Needed: the outer half of a row of rollers in a small robot's omni wheel, 8,000 a year. Datum: the row's seam and axle. Angles run from a spoke, seen from outside.
- Five rollers, 13 mm across and 18.8 long with a 2.2 mm bore, turn on 2 x 24 mm pins. The pins lie in the seam, 23.5 mm from the axle, at 36 degrees + 72k.
- The inner half has pegs 2.4 mm across and 1.6 high at radius 14, at 72 and 144 degrees. Two 2.2 mm tapping screws enter 4.5 mm from it at radius 9.5, at 42 and 282 degrees.
- Three M3 bolts pass at radius 8, at 102, 222 and 342 degrees. Their nuts, 5.5 mm across flats and 2.4 high, end flush with the face, 6.5 mm from the seam.
- A 4.2 mm screw head passes the centre.
- A 4.3 mm spigot enters the centre from outside.
- One roller bears 6.6 N; the rolling radius is 30 mm.

The nuts decide the face. They must stay in while the wheel is bolted from the other side, so each pocket is a tapered hexagon: 5.6 mm across flats at the mouth, where a nut drops in, and 5.42 mm at the floor, where a 5.5 mm nut is pressed tight. Nuts near the standard's lower limit of 5.32 mm would sit loose and must be sorted out. The pocket is as deep as the nut, and an 8.6 mm boss backs it.

The rest is a thin ABS shell, injection-moulded with 1.6 mm walls. Five notches, 19.3 mm wide at the seam, give each roller 0.5 mm of end play. They open by two degrees toward the face, so the mould draws straight. Half-round seats in their walls close over the pins, and ribs stop the pins' ends.

From a flat face of about 18 mm radius the spokes thin toward a 29 mm rim, which stays clear of the floor. Pilot holes of 1.7 mm, 5.2 mm deep, take the tapping screws.

CAD program (FreeCAD, mm):

```python
"""Omni wheel cover."""

import math

import FreeCAD as App
import Part
from FreeCAD import Vector

WHEEL_D = 60
ROLLERS = 5  # in each row
ROLLER_D = 13
ROLLER_L = 18
CORE_NOSE, ROLLER_PLAY = 0.4, 0.5  # the core's ends stand out of the tread and take the drive's thrust
CORE_L = ROLLER_L + 2 * CORE_NOSE
ROLLER_R = (WHEEL_D - ROLLER_D) / 2
PIN_D = 2
SEAT_D, SEAT_L = 2.25, 25  # half-round seats in the notches' walls
STOP_T, STOP_W = 0.9, 4.5  # ribs that stop the pins' ends
ROW_T = 13
HALF_T = ROW_T / 2
RIM_R, RIM_HALF, RIM_EDGE = 29, 2.5, 1.2  # the spokes stay off the floor when a loaded roller sinks by its play
FACE_R, FACE_BLEND = 20, 10  # the flat face, from which the spokes thin toward the rim
NOTCH_W = CORE_L + ROLLER_PLAY
NOTCH_FLOOR, NOTCH_CORNER = 16.2, 17.7  # from the axle, at the middle and at the ends of a roller
NOTCH_DRAFT = 2
WALL, INSIDE_ROUND, ROOT_ROUND = 1.6, 0.5, 0.4
DRAFT, HOLE_DRAFT = 1, 0.6
CENTRE_HOLE = 4.5
BOLT_R = 8
BOLT_TURN = 90 / ROLLERS  # from a spoke: a row turned over about the first bolt is staggered by half a pitch
BOLT_HOLE = 3.2
POCKET_AF, POCKET_DRAFT = 5.42, 2  # an ISO 4032 M3 nut enters the mouth freely and is pressed tight at the floor
NUT_BOSS = 8.6
SMALL_BOSS = 4.8
PEG_HOLE = 2.6
PEG_R, PEG_ANGLES = 14, (216, 288)  # body to cover
JOIN_R, JOIN_ANGLES = 9.5, (BOLT_TURN + 60, BOLT_TURN - 60)  # two screws from the body's back close each row
JOIN_PILOT = 1.7
JOIN_DEPTH = 5.2
NUT_H = 2.4


def polar(r, angle):
    return Vector(r * math.cos(math.radians(angle)), r * math.sin(math.radians(angle)), 0)


def lean(height, angle=DRAFT):
    return height * math.tan(math.radians(angle))


def line(a, b):
    return Part.LineSegment(a, b).toShape()


def arc(a, b, c):
    return Part.Arc(a, b, c).toShape()


def ring(shape, r, count, start):
    """Copies of shape, moved out by r along x and turned about the axle."""
    moved = shape.translated(Vector(r, 0, 0))
    return [moved.rotated(Vector(0, 0, 0), Vector(0, 0, 1), start + i * 360 / count) for i in range(count)]


def drafted(outline, height, angle=DRAFT):
    """A solid from z = 0 up that widens by its draft; outline(grow) draws its section."""
    top = outline(lean(height, angle)).translated(Vector(0, 0, height))
    return Part.makeLoft([outline(0), top], True, True)


def cored(d, depth, draft=HOLE_DRAFT):
    """A moulded hole from z = 0 up, of diameter d at its far end."""
    return Part.makeCone(d / 2 + lean(depth, draft), d / 2, depth)


def notch(wall):
    """The room for one roller, on the x axis, grown by wall."""
    side, out = NOTCH_W / 2 + wall, WHEEL_D / 2 + 2
    floor = NOTCH_FLOOR - wall
    rise = NOTCH_CORNER - wall * 0.8 - floor
    floor_r = (rise**2 + side**2) / (2 * rise)
    centre = Vector(floor + floor_r, 0, 0)
    corner_r = 0.3 + wall
    corner = Vector(centre.x - math.sqrt((floor_r - corner_r) ** 2 - (side - corner_r) ** 2), side - corner_r, 0)
    angle = math.degrees(math.atan2(corner.y, corner.x - centre.x))

    def outline(grow):
        a = corner + Vector(0, corner_r + grow, 0)
        b = corner + polar(corner_r + grow, (90 + angle) / 2)
        c = centre + polar(floor_r + grow, angle)
        d = Vector(out + grow, side + grow, 0)
        a2, b2, c2, d2 = [Vector(p.x, -p.y, 0) for p in (a, b, c, d)]
        return Part.Wire([
            line(a, d),
            line(d, d2),
            line(d2, a2),
            arc(a2, b2, c2),
            arc(c2, Vector(floor - grow, 0, 0), c),
            arc(c, b, a),
        ])

    return drafted(outline, ROW_T, NOTCH_DRAFT)


def creases(part):
    """The sharp edges of a part, but for those in its seam at z = 0."""
    sharp = []
    for edge in part.Edges:
        if edge.Degenerated:
            continue
        middle = edge.valueAt((edge.FirstParameter + edge.LastParameter) / 2)
        if middle.z <= 0.01:
            continue
        faces = part.ancestorsOfType(edge, Part.Face)
        sides = [face.normalAt(*face.Surface.parameter(middle)) for face in faces]
        if sides[0].getAngle(sides[-1]) > math.radians(15):
            sharp.append(edge)
    return sharp


def rounded(before, corner, after, r):
    """The start, middle and end of the arc that rounds a corner."""
    u, v = (before - corner).normalize(), (after - corner).normalize()
    half = u.getAngle(v) / 2
    reach = r / math.tan(half)
    middle = corner + (u + v).normalize() * (r / math.sin(half) - r)
    return corner + u * reach, middle, corner + v * reach


def half_row(wall=0):
    """Half a row, from its seam at z = 0: a disc that thins to the rim, with five spokes. With wall: the room inside it."""
    rim, top = RIM_R - wall, HALF_T - wall
    shoulder = RIM_HALF - 0.7 * wall
    axle, foot = Vector(0, 0, 0), Vector(rim, 0, 0)
    edge = Vector(rim - lean(shoulder, NOTCH_DRAFT), 0, shoulder)
    face = Vector(FACE_R - 0.2 * wall, 0, top)
    middle = Vector(0, 0, top)
    edge_arc = rounded(foot, edge, face, RIM_EDGE - wall / 2)
    face_arc = rounded(edge, face, middle, FACE_BLEND - wall)
    section = Part.Wire([
        line(axle, foot),
        line(foot, edge_arc[0]),
        arc(*edge_arc),
        line(edge_arc[2], face_arc[0]),
        arc(*face_arc),
        line(face_arc[2], middle),
        line(middle, axle),
    ])
    # the revolved faces start and end in a notch, which leaves each spoke's faces whole
    section.rotate(Vector(0, 0, 0), Vector(0, 0, 1), 180 / ROLLERS)
    form = Part.Face(section).revolve(Vector(0, 0, 0), Vector(0, 0, 1), 360)
    form = form.cut(ring(notch(wall), 0, ROLLERS, 180 / ROLLERS))
    if wall:
        form = form.makeFillet(INSIDE_ROUND, creases(form))
    return form


def stop_outline(grow):
    x, r = (STOP_W - STOP_T) / 2, STOP_T / 2 + grow
    return Part.Wire([
        line(Vector(-x, -r, 0), Vector(x, -r, 0)),
        arc(Vector(x, -r, 0), Vector(x + r, 0, 0), Vector(x, r, 0)),
        line(Vector(x, r, 0), Vector(-x, r, 0)),
        arc(Vector(-x, r, 0), Vector(-x - r, 0, 0), Vector(-x, -r, 0)),
    ])


def half_shell(skin, bosses):
    """Hollows skin, leaving the pins' stops and the given bosses, which grow toward the face by their draft."""
    room = half_row(WALL).cut(bosses)
    room = room.makeFillet(ROOT_ROUND, creases(room))
    stop = drafted(stop_outline, HALF_T)
    stops = []
    for y in (-(SEAT_L + STOP_T) / 2, (SEAT_L + STOP_T) / 2):
        stops += ring(
            stop.translated(Vector(0, y, 0)),
            ROLLER_R + STOP_W / 2 - PIN_D / 2 - STOP_T / 2,
            ROLLERS,
            180 / ROLLERS,
        )
    room = room.cut(stops)
    seat = Part.makeCylinder(SEAT_D / 2, SEAT_L, Vector(0, 0, -SEAT_L / 2))
    seat.rotate(Vector(0, 0, 0), Vector(1, 0, 0), 90)
    return skin.cut(room).cut(ring(seat, ROLLER_R, ROLLERS, 180 / ROLLERS))


def pocket_outline(grow):
    r = (POCKET_AF / 2 + grow) / math.cos(math.radians(30))
    corners = [polar(r, 30 + 60 * i) for i in range(6)]
    return Part.makePolygon(corners + corners[:1])


def cover_outside():
    """Half a row with three pockets for the nuts."""
    pocket = drafted(pocket_outline, NUT_H, POCKET_DRAFT).translated(Vector(0, 0, HALF_T - NUT_H))
    return half_row().cut(ring(pocket, BOLT_R, 3, -BOLT_TURN))


def nut_boss_outline(grow):
    """A round boss on the axle joined to three around it, with the corners between them rounded by 1."""
    r, blend = NUT_BOSS / 2, 1
    turn = math.degrees(math.acos(BOLT_R / 2 / (r + blend)))
    edges = []
    for i in range(3):
        angle = -BOLT_TURN + 120 * i
        bolt = polar(BOLT_R, angle)
        start = bolt + polar(r + grow, angle - 180 + turn)
        end = bolt + polar(r + grow, angle + 180 - turn)
        edges += [
            arc(
                polar(r + grow, angle - turn),
                polar(r + blend, angle - turn) + polar(blend - grow, angle + 90),
                start,
            ),
            arc(start, bolt + polar(r + grow, angle), end),
            arc(
                end,
                polar(r + blend, angle + turn) + polar(blend - grow, angle - 90),
                polar(r + grow, angle + turn),
            ),
            arc(
                polar(r + grow, angle + turn),
                polar(r + grow, angle + 60),
                polar(r + grow, angle + 120 - turn),
            ),
        ]
    return Part.Wire(edges)


pegs = [polar(PEG_R, -a) for a in PEG_ANGLES]
joins = [polar(JOIN_R, -a) for a in JOIN_ANGLES]

small_boss = Part.makeCone(SMALL_BOSS / 2, SMALL_BOSS / 2 + lean(HALF_T), HALF_T)
bosses = [drafted(nut_boss_outline, HALF_T)] + [small_boss.translated(p) for p in pegs + joins]
shell = half_shell(cover_outside(), bosses)

holes = [cored(CENTRE_HOLE, HALF_T)]
holes += ring(cored(BOLT_HOLE, HALF_T - NUT_H), BOLT_R, 3, -BOLT_TURN)
holes += [cored(PEG_HOLE - 0.1, HALF_T - WALL).translated(p) for p in pegs]
holes += [cored(JOIN_PILOT, JOIN_DEPTH).translated(p) for p in joins]

result = shell.cut(holes)
Part.show(result)
```
